The platform of a wafer cassette elevator rides up and down on two upright rods. Design the rod. Heights are above the base plate's top.

- The foot stands on the plate, in a 12 mm bore through a block 14 mm thick. An M5 screw comes up through the plate and reaches 10.5 mm into the rod.
- The rod carries the underside of a top block at 243 mm. That block is 8 mm thick and has an 8 mm recess, 3.2 mm deep, on the rod's axis. An M4 screw comes down through it and reaches 11 mm into the rod.
- A ball bush for 12 mm shafts, 57 mm long, runs between 19.3 and 242.3 mm at 20 mm/s.
- A careless push on the loaded platform puts 18 N·m of bending on each rod through its bush.
- Cleanroom air at 18 to 30 °C; little grease.
- 400 a year, two in each elevator.

Balls run on this rod under load and would dent soft bar. I therefore start from hardened 12 mm shaft, bought with its running surface finished, and machine only the ends: cut, turn, drill and tap.

At 12 mm the section modulus is π x 12³ / 32 = 170 mm³, so 18 N·m gives 18,000 / 170 = 106 MPa, which is modest for this steel.

- From foot to shoulder it measures 243 mm, and the shoulder carries the top block. Both rods need the same length, or the block would tilt.
- Above the shoulder stands a spigot of 7.97 mm, 3 mm long. It centres the block in its 8 mm recess and stays 0.2 mm short of the bottom, so that the shoulder seats.
- M5 is tapped 12 mm deep in the foot and M4 13 mm deep in the spigot, so neither screw bottoms.
- The edge breaks on the 12 mm diameter are 0.5 mm. The upper one starts at 242.5 mm, just beyond the bush's travel.

CAD program (build123d, mm):

```python
"""Guide rod."""

from build123d import *

UP = (0, 0, 1)
DOWN = (0, 0, -1)
UNDER_FACE = (Align.CENTER, Align.CENTER, Align.MAX)
PLATE = 9.5
PITCH = {2.5: 0.45, 3: 0.5, 4: 0.7, 5: 0.8, 6: 1, 8: 1.25, 12: 1.75}
SWING_Z = 207.5
SWING_TOP = SWING_Z + PLATE
GUIDE_D = 12
GUIDE_SPIGOT, GUIDE_SPIGOT_L = 8, 3
HEAD_Z = 460


def seat(at, way):
    """A place on a face: z points out of the face."""
    return Location(Plane(origin=at, z_dir=way))


def turned(*profile, mode=Mode.ADD):
    """Revolves a profile of (diameter, z) about the z axis."""
    revolve(Face(Wire.make_polygon([(d / 2, 0, z) for d, z in profile])), Axis.Z, mode=mode)


def holes(points, way, d, depth):
    with Locations(*[seat(at, way) for at in points]):
        Cylinder(d / 2, depth, align=UNDER_FACE, mode=Mode.SUBTRACT)


def drilled(points, way, d, depth):
    """Blind holes that end in the drill's point."""
    holes(points, way, d, depth)
    with Locations(*[seat(at, way) * Pos(0, 0, -depth) for at in points]):
        Cone(0, d / 2, 0.3 * d, align=UNDER_FACE, mode=Mode.SUBTRACT)


def tapped(points, way, d, depth, further=3):
    """Blind threads; the tap drill goes some pitches further."""
    drilled(points, way, d - PITCH[d], depth + further * PITCH[d])
    holes(points, way, d, depth)


shoulder, spigot = HEAD_Z - SWING_TOP, GUIDE_SPIGOT - 0.03
top = shoulder + GUIDE_SPIGOT_L
with BuildPart() as rod:
    turned((0, 0), (GUIDE_D - 1, 0), (GUIDE_D, 0.5), (GUIDE_D, shoulder - 0.5), (GUIDE_D - 1, shoulder), (spigot, shoulder),
           (spigot, top - 0.4), (spigot - 0.8, top), (0, top))
    tapped([(0, 0, 0)], DOWN, 5, 12)
    tapped([(0, 0, top)], UP, 4, 13)

result = rod.part
```
